A robot's forearm bracket is split along its mid-plane. This is the half where the bolts enter. The datum is the elbow axis Z; X runs along the forearm.

1. The elbow's pulley has its face at Z = 10.5, with seven 2 mm dowels on a 7 mm radius that stand out 4 mm, the first at −75.2°. Its 9.6 mm shoulder passes through. A fixed bearing starts at Z = 14.9.
2. A fixed 4 mm bar, 12.9 from the axis, ends the travel at 37.3° and 172.3°, seen from the bracket.
3. A 12 mm tube along X starts at X = 57 and must be gripped.
4. Folded fully, a fixed flange dips to Y = −0.7 near X = 57. With the arm straight, a moving belt clamp between the two halves reaches X = 54.9 and Z = 10.25.
5. Torque is 2.29 N m, shared with the facing half.

Four are needed a year.

The flange decides the shape. A forearm in line with the axis would hit it, so I drop the tube's centre to Y = −13. The clamp block is 24 mm high; a flat top at Y = −1 would pass the flange with only 0.3 mm. A print can use that up: 0.1 mm too much at the stop notch brings the block 0.1 × 57 / 12.9 = 0.44 mm nearer. So a round hollow, 1.5 mm deep at X = 56, takes the top down to Y = −2.5 under the flange. That leaves 1.8 mm, enough for 1.8 × 12.9 / 57 = 0.4 mm of error at the notch, and 1.3 mm of plastic beside the nearest bolt hole. The facing half passes the same flange, so I ask its designer for the same hollow, but not right through to the outer face: there it would break into a nut's pocket, and the flange's low corner doesn't reach that far out. Before use the elbow is still folded on to its bar by hand, to see that the flange is clear.

At the elbow there is room only for a thin cheek, from Z = 10.7 to 14.6. It stays thin up to X = 56, where the block starts 1.1 mm beyond the belt clamp's reach. Seven reamed holes take the dowels. With both halves sharing, each dowel carries 2,290 / (14 × 7) = 23 N, about 3 MPa on the plastic. A curved notch in the cheek's rim meets the bar at both ends of travel, so no separate stop is needed.

The block grips the tube from X = 57 to 88.5, nose included. It stops 0.5 mm short of the mid-plane, so four M2.5 bolts squeeze the tube and not the halves against each other.

For four a year I print it in ABS on its flat outer face, then ream the dowel holes.

The part in CadQuery (millimetres):

```python
"""Bracket bolt half."""

from math import cos, degrees, radians, sin
import cadquery as cq

TRAVEL = 135                                # degrees of every arm joint
PULLEY_W = 21
SHOULDER_D = 9.6
PIN_SLIP = 2.03                             # reamed; a dowel is bonded into one piece and slides into the other
PIN_R = 7
PINS = 7
STOP_D = 4
STOP_AT = 12.9
STOP_ROOM = 0.2
EDGE_R = 0.8                                # the printed links' soft edges
CRANK = 13
ELBOW_ANGLE = 75.2
TUBE_D = 12
CHEEK_IN, CHEEK_OUT, CHEEK_R, BRACKET_GAP = PULLEY_W / 2 + 0.2, 14.6, 14.5, 1
BRACKET_BLOCK, BRACKET_END, BRACKET_H, TUBE_FROM = 56, 85, 24, 57
BRACKET_BOLTS = [(x, -CRANK + y) for x in (59.5, 79.5) for y in (8.2, -8.2)]
BRACKET_NOSE, BRACKET_NOSE_R, BRACKET_BLEND = 3.5, 7.4, 2.5
HOLLOW, HOLLOW_R = 1.5, 12                  # depth and radius; room for the flange, even if the printed notch lets the elbow fold too far
CLEAR = {2: 2.2, 2.5: 2.7, 3: 3.4, 4: 4.5}


def stop_notch(middle):
    """The room that the stop bar sweeps; its round ends meet the bar at the ends of the travel."""
    sweep = TRAVEL - 2 * degrees(STOP_ROOM / STOP_AT)
    start, mid, end = (radians(middle + k * sweep / 2) for k in (-1, 0, 1))
    w = STOP_D / 2 + STOP_ROOM

    def at(r, angle, along=0):
        return (r * cos(angle) - along * sin(angle), r * sin(angle) + along * cos(angle))

    return (
        cq.Workplane("XY", origin=(0, 0, CHEEK_IN))
        .moveTo(*at(STOP_AT + w, start))
        .threePointArc(at(STOP_AT + w, mid), at(STOP_AT + w, end))
        .threePointArc(at(STOP_AT, end, w), at(STOP_AT - w, end))
        .threePointArc(at(STOP_AT - w, mid), at(STOP_AT - w, start))
        .threePointArc(at(STOP_AT, start, -w), at(STOP_AT + w, start))
        .close()
        .extrude(CHEEK_OUT - CHEEK_IN)
    )


top, bottom = BRACKET_H / 2 - CRANK, -BRACKET_H / 2 - CRANK

half = (
    cq.Workplane("XY", origin=(0, 0, CHEEK_IN))
    .polyline([(12, 7), (18, top), (BRACKET_END, top), (BRACKET_END, bottom), (10, bottom), (-9, -11.3)])
    .close()
    .extrude(CHEEK_OUT - CHEEK_IN)
    .edges("|Z and >X").fillet(2)
    .edges("|Z").edges(cq.selectors.NearestToPointSelector((18, top, CHEEK_IN))).fillet(16)
    .edges("|Z").edges(cq.selectors.NearestToPointSelector((10, bottom, CHEEK_IN))).fillet(24)
    .faces(">Z").edges().filter(lambda edge: edge.Center().Length > 1.2 * CHEEK_R).fillet(EDGE_R)
)
cheek = cq.Workplane("XY", origin=(0, 0, CHEEK_IN)).circle(CHEEK_R).extrude(CHEEK_OUT - CHEEK_IN)
half = half.union(cheek).cut(stop_notch(180 - ELBOW_ANGLE))

block = (
    cq.Workplane("XY", origin=(BRACKET_BLOCK, bottom, BRACKET_GAP / 2))
    .box(BRACKET_END - BRACKET_BLOCK, BRACKET_H, CHEEK_IN - BRACKET_GAP / 2, centered=False)
    .edges("|Z and >X").fillet(2)
)
hollow = (  # hollow under the flange
    cq.Workplane("XY", origin=(BRACKET_BLOCK, top - HOLLOW + HOLLOW_R, 0))
    .circle(HOLLOW_R)
    .extrude(20, both=True)
)
half = half.union(block).cut(hollow)

foot = BRACKET_NOSE_R + BRACKET_BLEND + 0.1  # the nose blends into the block's end
nose = (
    cq.Workplane("XY", origin=(BRACKET_END, -CRANK, 0))
    .moveTo(-1, 0)
    .lineTo(-1, foot)
    .lineTo(0, foot)
    .lineTo(0, BRACKET_NOSE_R + BRACKET_BLEND)
    .tangentArcPoint((BRACKET_BLEND, BRACKET_NOSE_R), relative=False)
    .lineTo(BRACKET_NOSE, BRACKET_NOSE_R)
    .lineTo(BRACKET_NOSE, 0)
    .close()
    .revolve(360, (0, 0, 0), (1, 0, 0))
)
below = cq.Workplane("XY", origin=(0, 0, BRACKET_GAP / 2)).rect(300, 300).extrude(-40)
half = half.union(nose.cut(below))

tube = cq.Workplane("YZ", origin=(TUBE_FROM, -CRANK, 0)).circle(TUBE_D / 2).extrude(40)
lead_in = cq.Workplane(obj=cq.Solid.makeCone(  # lead-in for the tube
    TUBE_D / 2 - 0.1, TUBE_D / 2 + 0.5, 0.6,
    pnt=cq.Vector(BRACKET_END + BRACKET_NOSE - 0.6, -CRANK, 0), dir=cq.Vector(1, 0, 0),
))
half = half.cut(tube).cut(lead_in)

holes = (
    cq.Workplane("XY")
    .circle(SHOULDER_D / 2 + 0.15)
    .pushPoints(BRACKET_BOLTS)
    .circle(CLEAR[2.5] / 2 + 0.05)
    .polarArray(PIN_R, -ELBOW_ANGLE, 360, PINS)
    .circle(PIN_SLIP / 2)
    .extrude(CHEEK_OUT + 5)
)
result = half.cut(holes)
```
